In a powered prosthetic wrist, two idler gears run on pins in front of a fixed web. Nothing yet keeps them on, and the electrical plug in front of them has no seat. One part should do both.

From the web's front face, on the wrist axis:
- Pins of 3.02 mm stand 8.5 mm proud, 7.8 mm to each side. The idlers are 10.4 mm over their teeth and end at 5.2 mm.
- A 6.8 mm pinion on the axis ends at 5.5 mm.
- Round them turns a toothed ring, 24.6 mm inside its tips.
- The plug's flange is 21 × 3 mm, its rear face at 8.5 mm. It must float 0.4 mm sideways but not turn. Two notches, 5 mm wide, lie at 126° and 306°, counted anticlockwise from the line of the pins, seen from the front.
- Six wires leave the flange's rear 9.2 mm below the axis. They go on through a 6.5 mm hole in the web, centred 10.4 mm below the axis.
- M2 threads in the web lie 9.6 mm out, at the notches' angles. A flat retainer closes the front.

We need 100 a year.

The part has a gear slot behind, a plug seat in front and a wire passage between them. That is easy to sinter in PA12 and awkward to mill. The loads are light.

It is a round of 23.6 mm, which leaves 0.5 mm to the turning ring teeth. A slot 11.6 mm wide runs right across the back, so the idlers reach out at both sides to mesh. The 3 mm floor stands 0.3 mm before their faces and keeps them on. An 8 mm hole clears the pinion.

The floor's two pin holes are reamed to 3.05 mm, so the gear pins themselves centre the cover.

In front, a 21.8 mm pocket gives the flange its 0.4 mm of float. Two 4.2 mm posts stand in its notches with the same play and stop it turning. They are 3.3 mm high, so the retainer rests on them and leaves the flange 0.3 mm free. The screws pass through the posts into the web.

A 7.4 × 3.2 mm slot leads the wires past the gears.

The part in OpenSCAD (millimetres):

```openscad
// Gear cover. The idlers' pins centre it. It keeps the idlers on, carries the coaxial plug, and leads its wires past the teeth.
//
// X runs forward on the wrist axis, Y along the line of the pins and Z up. The web's front face is at x = -39.5.

$fn = 96;
eps = 0.01;

PIN_PLAY = 0.05;
WEB_X = [-43, -39.5];
WRIST_MODULE = 0.4;
SUN_TEETH = 15;
IDLER_TEETH = 24;
IDLER_PIN = [3, 12];
IDLER_Y = WRIST_MODULE * (SUN_TEETH + IDLER_TEETH) / 2;
GEAR_COVER_X = [-34, -31];
GEAR_COVER_D = 23.6;
COAXIAL_FLANGE = [21, 3];
LEADS_Z = -9.2;
PLUG_FLOAT = 0.4;
PLUG_LIFT = 0.3;
POST_R = 9.6;
POST_ANGLE = 126;
POST_D = 4.2;
POSTS = [for (side = [1, -1]) polar(side * POST_R, POST_ANGLE)];
RETAINER_X = GEAR_COVER_X[1] + COAXIAL_FLANGE[1] + PLUG_LIFT;

back = GEAR_COVER_X[0];
front = GEAR_COVER_X[1];

function polar(radius, angle) = radius * [cos(angle), sin(angle)];

// Extrudes a profile drawn in Y and Z from x = from to x = to.
module along_x(from, to) {
    translate([from, 0, 0])
        rotate([90, 0, 90])
            linear_extrude(height = to - from)
                children();
}

module slot(length, width) {
    hull()
        for (side = [-1, 1])
            translate([side * (length - width) / 2, 0])
                circle(d = width);
}

module cover() {
    difference() {
        along_x(WEB_X[1], RETAINER_X)
            circle(d = GEAR_COVER_D);

        // Plug's pocket, with the posts left standing
        along_x(front, front + 4)
            difference() {
                circle(r = COAXIAL_FLANGE[0] / 2 + PLUG_FLOAT);
                for (at = POSTS)
                    translate(at) circle(d = POST_D);
            }

        // Screw holes through the posts
        along_x(WEB_X[1] - eps, WEB_X[1] + 14)
            for (at = POSTS)
                translate(at) circle(d = 2.4);

        // Room for the gears
        along_x(WEB_X[1] - eps, back)
            square([30, 11.6], center = true);
        along_x(back - eps, back + 4)
            circle(d = 8);

        // Idlers' pins
        along_x(back - eps, front + eps)
            for (y = [IDLER_Y, -IDLER_Y])
                translate([y, 0]) circle(d = IDLER_PIN[0] + PIN_PLAY);

        // Leads
        along_x(WEB_X[1] - eps, front + eps)
            translate([0, LEADS_Z + 0.2]) slot(7.4, 3.2);
    }
}

cover();
```
